Job: fasten the rear end of a robot's forearm tube to the shaft that rolls it. Datum: the front face of the ball bearing that the shaft runs in.

The shaft comes out of the bearing 7 mm in diameter. From 6.2 mm to its end at 15.2 mm it is a hexagon, 6 mm across flats, with an M4 thread in the end. A flanged screw, 9.4 mm across, goes in there and must clamp your part against the bearing's inner ring. That ring is 8.9 mm outside; the outer ring stands still.

The tube starts at 2.7 mm. It is 20 mm outside and bored 17.4 mm for a depth of 14 mm. Two opposite 3.2 mm holes lie 7 mm from its end, for M3 × 6 screws.

It passes 1.47 N m of torque and 0.35 N m of bending. Students remove the tube with a hex key. Yearly need: 1,000.

The outside has to fit the tube and the inside the shaft, with both on one axis. Turned 6061-T6 gives that, and a broach cuts the hexagon.

A nose 8.8 mm across and 1.7 mm long touches only the bearing's inner ring. A 1 mm collar at the tube's outside diameter stops the tube. Ahead of it, 13 mm of 17.38 mm diameter slides into the 17.4 mm bore, long enough to carry the bending without help from the screws.

The first 6.7 mm of the bore is round, 7 mm, and centres the part on the shaft. The remaining 9 mm is a hexagon, 6.05 mm across flats, which only drives. The plug ends at 15.7 mm, 0.5 mm beyond the shaft, so the end screw clamps it and does not bottom on the shaft.

Radial M3 threads take the tube's screws from both sides. Their tips stop 4 mm from the axis, clear of the hexagon, whose corners reach 3.5 mm.

The model, in build123d:

```python
"""Rear tube plug."""

from build123d import *

M3 = 3
MF137 = (7, 13, 4, 8.9, 14.2, 0.8)
LEAD_IN = 0.3
HOUSE_FRONT = -23
TUBE_D = 20
TUBE_Y = -25.5
TUBE_SCREW = 8
TUBE_BORE = 17.4
PLUG_D, PLUG_L, PLUG_COLLAR, PLUG_CHAMFER = TUBE_BORE - 0.02, 14, 1, 0.5
ROLL_BEARING_Y = HOUSE_FRONT - MF137[5]
REAR_NOSE_D, REAR_NOSE, REAR_BORE_END = 8.8, ROLL_BEARING_Y - TUBE_Y, 5
SHAFT_HEX = 6
SOCKET_HEX = SHAFT_HEX + 0.05


def outline(corners):
    """A polygon; a corner with a third number is rounded by it."""
    with BuildSketch() as s:
        Polygon(*[c[:2] for c in corners], align=None)
        for x, y, radius in (c for c in corners if len(c) == 3):
            fillet(s.vertices().sort_by_distance((x, y, 0))[0], radius)
    return s.sketch


def plug_profile(nose_d, nose):
    """Half section of a tube plug: its collar's outer face is z = 0, its nose points down."""
    r = PLUG_D / 2
    return outline([(0, -nose), (nose_d / 2, -nose), (nose_d / 2, 0), (TUBE_D / 2, 0), (TUBE_D / 2, PLUG_COLLAR), (r, PLUG_COLLAR),
                    (r, PLUG_L - PLUG_CHAMFER), (r - PLUG_CHAMFER, PLUG_L), (0, PLUG_L)])


with BuildPart() as p:
    revolve(Plane.XZ * plug_profile(REAR_NOSE_D, REAR_NOSE), Axis.Z)
    with Locations(Plane((0, 0, -REAR_NOSE), z_dir=(0, 0, -1))):
        CounterSinkHole(MF137[0] / 2, MF137[0] / 2 + LEAD_IN, REAR_NOSE + REAR_BORE_END, 90)
    with BuildSketch():
        RegularPolygon(SOCKET_HEX / 2, 6, major_radius=False)
    extrude(amount=PLUG_L, mode=Mode.SUBTRACT)
    with Locations(Plane.XZ), Locations((0, TUBE_SCREW)):
        Hole(M3 / 2)

result = p.part
```
